In a vacuum booster's relief valve, a 3.2 kg steel poppet slides up and down a fixed vertical rod. This part is the bearing between them.

- Rod: stainless steel, 13.8 mm in diameter.
- Poppet: a bore of 20 mm, 38 deep, open at the top. From its floor a 16 mm hole goes 27 mm deeper, to take the rod's end as the poppet lifts. The part must stay in it without other fixings.
- The poppet's top strikes a rubber buffer, so nothing may stand above it.
- The poppet's sealing face is 107 mm across and must settle flat on its seat, even if the rod is not quite square to it.
- Travel 25 mm, now and then. No lubricant is allowed, since the gas must stay free of oil.
- Dry air or nitrogen, up to 100 °C.
- 300 a year.

Running dry on a stainless rod calls for a different metal, so this is a plain ring of bronze CuSn12. Bore and outside are turned in one chucking and are therefore concentric.

The bore is 14 mm, 0.2 more than the rod. This is loose for a guide, but the seat, not the rod, must decide how the poppet lies. The outside is 20.04 mm, a press fit of 0.04. Pressing closes the bore by no more than about that much, so at least 0.16 of play remains. Over the length of 38 mm, this lets the 107 mm face tilt by 0.16 / 38 × 107 = 0.45 mm.

The ring fills the bore's full depth and ends flush with the poppet's top, so it does not strike the buffer first. A 2 mm taper at the lower end starts it straight in the bore.

The model, in build123d:

```python
"""Poppet bush."""

from build123d import *

BREAK = 0.5
LEAD_IN = 2
ROD_D = 14
BUSH_D = 20
BUSH_L = 38
BUSH_FIT = 0.04


def outline(points, plane=Plane.XY):
    """A closed outline; a third number rounds that corner, or chamfers it if it is negative."""
    with BuildSketch() as sketch:
        with BuildLine():
            Polyline(*[p[:2] for p in points], close=True)
        make_face()
        for u, v, size in (p for p in points if len(p) > 2):
            corner = sketch.vertices().sort_by_distance((u, v, 0))[0]
            if size > 0:
                fillet(corner, size)
            else:
                chamfer(corner, -size)
    return plane * sketch.face()


def half_section(points):
    """A sketch of (radius, z), to revolve about Z."""
    return outline(points, Plane.XZ)


r = (BUSH_D + BUSH_FIT) / 2
with BuildPart() as part:
    revolve(half_section([(ROD_D / 2, 0), (r - BREAK, 0), (r, LEAD_IN), (r, BUSH_L), (ROD_D / 2, BUSH_L, -BREAK)]))

result = part.part
```
